- Softens the end stop of a robot's first joint. Each stop is an M8 cap screw standing on the base's top face; this part goes over its head.
- Screw head: Ø13, 8 high, sitting on the face. Datum: that face, on the screw's axis.
- The screw stands 87 mm from the joint axis, and a flat-sided lug under the arm comes in at it sideways. Its lower edge is 2 mm above the face.
- The arm's underside passes 16 mm above the face.
- Worst push: the drive's peak of 98 N m, which is 1.2 kN on the lug's lever of 84 mm. The steel head takes over once the buffer is crushed.
- It must stay on without tools or glue, in a dry cleanroom at 0 to 45 °C.
- 2,000 a year.

A cap that grips the screw head needs no fastening of its own, so I mould it in TPU, which stretches on and takes repeated blows. The lower bore is Ø12.2 for the Ø13 head, and those 0.8 mm hold it.

The outside is Ø19, which leaves about 3 mm of urethane between lug and steel. On the lug's lever of 84 mm that is at most about 2° of soft travel before the head stops the arm. The cap is 14 mm tall, so it stays 2 mm under the passing arm and meets the lug over 12 mm of height.

Above the head a narrower bore, Ø9.75, runs up to 11.5 mm. It leaves a crown of 2.5 mm, where a solid top would be a thick lump that sinks as it cools. The outside has 1° of draft and a 1 mm rounded top edge.

The model, in build123d:

```python
"""J1 buffer."""

import math
from functools import cache
from build123d import *

DRAFT = 2
BUFFER_WALL = 2.5
BUFFER_GRIP = 0.8
J1_BUFFER = (19, 14, 13, 8)
BOTTOM = (Align.CENTER, Align.CENTER, Align.MIN)
CUT = Mode.SUBTRACT


def section(*points):
    """Half section through the z axis, from (radius, z) points."""
    return Face(Wire.make_polygon([(r, 0, z) for r, z in points]))


def post(d, z0, z1, at=((0, 0),), mode=Mode.ADD):
    with Locations(*[(x, y, min(z0, z1)) for x, y in at]):
        Cylinder(d / 2, abs(z1 - z0), align=BOTTOM, mode=mode)


def turn(*points, at=((0, 0),), mode=Mode.ADD):
    """A revolved feature about z, at each of the places."""
    with Locations(*at):
        add(Solid.revolve(section(*points), 360, Axis.Z), mode=mode)


def cone(d, z0, z1, at=((0, 0),), mode=Mode.ADD, draft=DRAFT):
    """A round body or hole with draft, d across at z0 and narrowing toward z1."""
    turn((0, z0), (d / 2, z0), (d / 2 - abs(z1 - z0) * math.tan(math.radians(draft)), z1), (0, z1), at=at, mode=mode)


def buffer_cap(outside, height, head, head_height):
    """Urethane cap that grips a stop screw's head; its open end is z = 0."""
    with BuildPart() as cap:
        cone(outside, 0, height, draft=1)
        fillet(cap.edges().sort_by(Axis.Z)[-1], 1)
        post(head - BUFFER_GRIP, 0, head_height, mode=CUT)
        post(0.75 * head, 0, height - BUFFER_WALL, mode=CUT)  # hollows the top and leaves a crown of BUFFER_WALL
    return cap.part


@cache
def make_j1_buffer():
    return buffer_cap(*J1_BUFFER)


result = make_j1_buffer()
```
